We set the focus of a laser marker by moving one lens in its beam expander, and we need the holder for that lens. The lens is plano-convex, f 40, 12 mm across and 3 thick, with its flat side toward the laser. A 5 mm beam leaves it, and a lens of f 275 then focuses the beam on the work.

The holder screws into the front end of a tube 20 mm across, which has an M16 x 0.5 thread 7 deep. With that end face as datum, the lens's flat side belongs 0.5 in front. A 3 mm high lock ring runs on the same thread, against the face. A foam ring, 13 inside and 20 outside, presses on the holder's front, 7 ahead of the datum, and keeps dust out.

Fingers turn it on the bench until the beam leaves parallel. It carries no load beyond that. Stray light from the 6 W, 1064 nm laser may strike its inside. 2,000 a year.

Moving the lens by a thread gives fine control: a turn shifts it 0.5 mm, and the focus at the work moves 0.5 x (275/40)² = 24 mm. The cell is turned from 6061, which unfocused stray light doesn't burn, and anodised black. The usual black dye absorbs visible light but reflects much of the laser's 1064 nm, so the finish can't be relied on to absorb stray laser light.

It is 13 long. The front 2.5 is a 20 mm flange, which fingers turn and which gives the foam ring a flat face. The M16 x 0.5 thread is 9 long: 3 for the lock ring and 6 in the tube. Between flange and thread a neck of 15.2 x 1.5 lies below the thread's root. The thread can run out there, and the ring has room to back off.

The lens drops in from the front into a 12.1 bore and rests with its flat side on a shoulder 6.5 deep. Glue round its rim keeps it from sliding out again. The hole behind is 10, which holds the lens by 1 mm at its rim and clears the beam twice over. The lens's front lies 3.5 behind the flange's front face, away from fingers.

CAD program (OpenSCAD, mm):

```openscad
// Focus cell. Turned on the bench by its knurled flange until the beam leaves parallel.
// The knurl and the M16 x 0.5 thread are drawn plain.
// z = 0 is the flange's front face, and z points toward the laser; the tube's end face lies at z = 7.

$fn = 96;

EXPANDER_D = 20;
COLLIMATOR_D = 12;
COLLIMATOR_LAND = 1;  // how far its seats reach in from the rim
CELL_L = 13;
CELL_FLANGE = 2.5;
CELL_NECK = [15.2, 1.5];  // diameter, length
CELL_SEAT = 6.5;
CELL_THREAD = 16;
EXPANDER_CHAMFER = 0.5;
LENS_PLAY = 0.1;

clear_d = COLLIMATOR_D - 2 * COLLIMATOR_LAND;
neck_d = CELL_NECK[0];
neck_l = CELL_NECK[1];
eps = 0.01;

// A cylinder on the z axis.
module round_bar(d, z0, z1) {
    translate([0, 0, z0])
        cylinder(d = d, h = z1 - z0);
}

// The flange, neck and thread, with their chamfers.
module body() {
    c = EXPANDER_CHAMFER;
    rotate_extrude()
        polygon([
            [0, 0],
            [EXPANDER_D / 2 - c, 0],
            [EXPANDER_D / 2, c],
            [EXPANDER_D / 2, CELL_FLANGE - c],
            [EXPANDER_D / 2 - c, CELL_FLANGE],
            [neck_d / 2, CELL_FLANGE],
            [neck_d / 2, CELL_FLANGE + neck_l],
            [CELL_THREAD / 2, CELL_FLANGE + neck_l],
            [CELL_THREAD / 2, CELL_L - c],
            [CELL_THREAD / 2 - c, CELL_L],
            [0, CELL_L]
        ]);
}

module cell() {
    difference() {
        body();
        round_bar(clear_d, -eps, CELL_L + eps);
        round_bar(COLLIMATOR_D + LENS_PLAY, -eps, CELL_SEAT);
    }
}

cell();
```
